- Joins a child's prosthetic hand to the arm socket.
- Datum: the hand's flat wrist face, z = 0, with z toward the socket.
- Hand side: an 8 mm pilot hole, 4 mm deep, with a flat 3 mm from its centre. Three M2.5 threads, 4 mm deep, on a radius of 9.2 mm at 120°, one of them on the flat's side.
- Socket side: a flat face 28 mm across at z = 17, with an M8 stud in the middle and six dogs at the rim, 60° apart, for slots 3 mm wide. Seen from the socket, one dog stands 22° clockwise from the middle of the pilot hole's flat.
- Load: a 2 kg bag on a finger, 20 N at 100 mm ahead of the wrist face, from any side.
- Dry use, 30 a year.

The bag bends the joint with 2 N m at the wrist face and 20 N × 117 mm = 2.3 N m at the socket. For thirty a year I sinter the stub in PA12, standing on end so that it comes out round.

An M8 thread cut in nylon would wear each time the hand is taken off, so a 9.7 mm hole takes a brass heat-set insert 12.7 mm long.

The three screws go in from the socket's side, with their heads sunk in 5.4 mm wells. These leave 1.65 mm of wall to the insert's hole, 2.1 mm to the outside and 1.3 mm to the nearest dog's slot. Under each head 6.2 mm of nylon is clamped, so a 10 mm screw reaches 3.8 mm into its thread.

A 7.7 mm spigot with a flat centres the stub and lets it go on one way only. Six notches in the rim, 3 mm wide and 3 mm deep, take the dogs, so that twisting the hand does not unscrew it.

CAD program (CadQuery, mm):

```python
"""Wrist stub."""

import cadquery as cq

LEAD = 0.3  # lead-in of seats and sockets
WRIST_Y = 1
STUB_D = 28
STUB_NECK = 24
STUB_FROM = 4.5
STUB_TO = 18
STUB_CIRCLE, STUB_SPIGOT, STUB_GRIP = 9.2, 8, 6.2  # fixing of the stub
SOCKET_INSERT = (9.7, 12.7)  # hole and length of the M8 heat-set insert, whose 10.2 knurl melts into it

neck, top = STUB_FROM - WRIST_Y, STUB_TO - WRIST_Y
r, spigot = STUB_D / 2, STUB_SPIGOT / 2 - 0.15
bore, floor = SOCKET_INSERT[0] / 2, top - SOCKET_INSERT[1] - 1

stub = (
    cq.Workplane("XZ")
    .polyline([
        (0, -3), (spigot - 0.5, -3), (spigot, -2.5), (spigot, 0),
        (STUB_NECK / 2, 0), (STUB_NECK / 2, neck),
        (r - 0.8, neck), (r, neck + 0.8), (r, top - 1), (r - 1, top),
        (bore + LEAD, top), (bore, top - LEAD), (bore, floor), (0, floor),  # M8 for the socket's stud
    ])
    .close()
    .revolve(360, (0, 0), (0, 1))
)

# clocking flat
flat = cq.Workplane("XY").box(10, 6 - spigot, 4, centered=(True, False, False)).translate((0, spigot - 1, -4))
stub = stub.cut(flat)

# notches for the socket's dogs
notches = cq.Workplane("XY", origin=(0, 0, top)).polarArray(r, 8, 360, 6).box(4, 3, 6)
stub = stub.cut(notches)

# fixing of the stub
stub = (
    stub.faces(">Z")
    .workplane(origin=(0, 0, top))
    .polarArray(STUB_CIRCLE, -30, 360, 3)
    .cboreHole(2.9, 5.4, top - STUB_GRIP)
)

result = stub
```
